One compound gear must serve two places in a toy's gear train, so we need 400,000 a year. It turns freely on a fixed 1.5 mm steel pin, between bosses 6.9 mm apart. Take the wheel's outer face as zero and measure towards the pinion; the bosses, about 3.6 mm across, then stand at −0.5 and 6.4 mm.

In the first place an 8-tooth pinion drives the wheel at 10.4 mm centres, and our pinion drives a 44-tooth wheel at 10.8 mm, lying from 2.4 to 3.6 mm. In the second, a 10-tooth pinion drives the wheel at 10.8 mm, the wheel also drives a 10-tooth idler at 10.8 mm, and our pinion drives a 46-tooth wheel at 11.2 mm, from 4.6 to 5.9 mm. All teeth are module 0.4, 20 degrees; pinions are shifted +0.4 and wheels −0.4. Top speed is 1,820 rpm. Stalled, our pinion carries 2.2 N. No grease.

Both sets of centres give the same answer: 44 teeth on the wheel and 10 on the pinion. The difference lies in how far along the pinion the next wheel sits. The second place needs teeth out to 5.9 mm, so I make the pinion 5.0 mm long behind a 1.2 mm wheel. It ends at 6.2 mm and covers both.

Acetal runs dry on a steel pin, and moulding makes wheel and pinion in one piece. The 1.6 mm bore gives 0.1 mm of play and leaves 0.78 mm of wall under the pinion's roots. At 2.2 N over a 1.3 mm mating face, the tooth stress is about 2.2 / (1.3 x 0.4 x 0.3) = 14 MPa.

A hub 6.6 mm across stands 0.3 mm proud of the wheel and runs against the boss, with 0.2 mm of float at each end. It is wider than the boss, so the moulding gate can sit on it outside the rubbing face.

CAD program (build123d, mm):

```python
"""Yellow gear."""

import math
from build123d import *

GEAR_PLAY = 0.1             # play of the gears' bearings, on the diameter
LEAD_IN = 0.3
MODULE = 0.4
PRESSURE_ANGLE = 20
PINION_FORM, WHEEL_FORM = (MODULE, 0.4, 1.35, 1.05, 0), (MODULE, -0.4, 0.75, 1.65, 0.1)
PINION_TEETH = 10
WHEEL_TEETH = 44
YELLOW_FACE, YELLOW_PINION, YELLOW_HUB, YELLOW_HUB_D = 1.2, 5.0, 0.3, 6.6
SHAFT_D = 1.5


def polar(origin, radius, degrees):
    return origin[0] + radius * math.cos(math.radians(degrees)), origin[1] + radius * math.sin(math.radians(degrees))


PITCH_UP = 6.5
SHOULDER_HEIGHT = 25.05


def profile(shape, inset=0.0):
    """The face of a circle (x, y, d) or of rounded corners, drawn in by inset."""
    if isinstance(shape, tuple):
        return Face(Wire.make_circle(shape[2] / 2 - inset, Plane((shape[0], shape[1], 0))))
    points, runs = [Vector(x, y) for x, y, _ in shape], []
    for k, (point, (_, _, radius)) in enumerate(zip(points, shape)):
        come, go = (point - points[k - 1]).normalized(), (points[(k + 1) % len(points)] - point).normalized()
        turn = math.atan2(come.cross(go).Z, come.dot(go))
        inward = Vector(-come.Y - go.Y, come.X + go.X).normalized()
        corner = point + inward * (inset / math.cos(turn / 2))
        radius = radius and max(radius - math.copysign(1, turn) * inset, min(radius, 0.5))
        tangent, rise = radius * abs(math.tan(turn / 2)), math.copysign(radius / math.cos(turn / 2) - radius, turn)
        runs.append((corner - come * tangent, corner + inward * rise, corner + go * tangent))
    edges = []
    for before, (start, middle, end) in zip(runs[-1:] + runs, runs):
        if (start - before[2]).length > 1e-6:
            edges.append(Edge.make_line(before[2], start))
        if (end - start).length > 1e-6:
            edges.append(Edge.make_three_point_arc(start, middle, end))
    return Face(Wire(edges))


def straight(shape, base, top, lead_in=0.0):
    """A seat, peg or short cut without draft, with a chamfer on its far end."""
    with BuildPart() as block:
        extrude(profile(shape).moved(Location((0, 0, base))), top - base, dir=(0, 0, 1))
        if lead_in:
            chamfer(block.faces().sort_by(Axis.Z)[-1 if top > base else 0].edges(), lead_in)
    return block.part


def seat(centre, d, mouth, floor, lead_in=LEAD_IN, draft=0.0):
    """The room of a round seat: d at its floor, with a lead-in at its mouth."""
    way = 1 if floor > mouth else -1
    r = d / 2 + abs(floor - mouth) * math.tan(math.radians(draft))
    with BuildPart() as room:
        with BuildSketch(Plane.XZ):
            Polygon((0, mouth), (r + lead_in, mouth), (r, mouth + way * lead_in), (d / 2, floor), (0, floor), align=None)
        revolve(axis=Axis.Z)
    return room.part.moved(Location((*centre, 0)))


def toothed(teeth, form):
    """An involute spur gear's face, with a tooth on +x."""
    module, shift, addendum, dedendum, thinning = form
    pitch_r, angle = module * teeth / 2, math.radians(PRESSURE_ANGLE)
    base_r, tip_r, root_r = pitch_r * math.cos(angle), pitch_r + module * addendum, pitch_r - module * dedendum
    thickness = module * (math.pi / 2 + 2 * shift * math.tan(angle)) - thinning

    def half(radius):
        roll = math.acos(min(base_r / radius, 1))
        return math.degrees(thickness / 2 / pitch_r + math.tan(angle) - angle - math.tan(roll) + roll)

    foot_r, step, edges = max(base_r, root_r), 360 / teeth, []
    for k in range(teeth):
        def at(radius, side):
            return polar((0, 0), radius, k * step + side * half(radius))

        for side in (-1, 1):
            edges.append(Edge.make_three_point_arc(*(at(radius, side) for radius in (foot_r, (foot_r + tip_r) / 2, tip_r))))
            if foot_r > root_r:
                edges.append(Edge.make_line(at(root_r, side), at(foot_r, side)))
        edges.append(Edge.make_line(at(tip_r, -1), at(tip_r, 1)))
        edges.append(Edge.make_line(at(root_r, 1), polar((0, 0), root_r, (k + 1) * step - half(root_r))))
    return Face(Wire(edges))


def teeth_between(teeth, form, base, top):
    with BuildPart() as gear:
        extrude(toothed(teeth, form).moved(Location((0, 0, base))), top - base, dir=(0, 0, 1))
    return gear.part


STANCE = Location((0, 0, SHOULDER_HEIGHT)) * Rotation(0, PITCH_UP, 0) * Rotation(90, 0, 0)


def at(place, w=0.0, angle=0.0):
    return STANCE * Location((*place, w), angle)


with BuildPart() as gear:
    add(teeth_between(WHEEL_TEETH, WHEEL_FORM, 0, YELLOW_FACE))
    add(teeth_between(PINION_TEETH, PINION_FORM, YELLOW_FACE, YELLOW_FACE + YELLOW_PINION))
    add(straight((0, 0, YELLOW_HUB_D), 0, -YELLOW_HUB))
    add(seat((0, 0), SHAFT_D + GEAR_PLAY, YELLOW_FACE + YELLOW_PINION, -YELLOW_HUB), mode=Mode.SUBTRACT)

result = gear.part
```
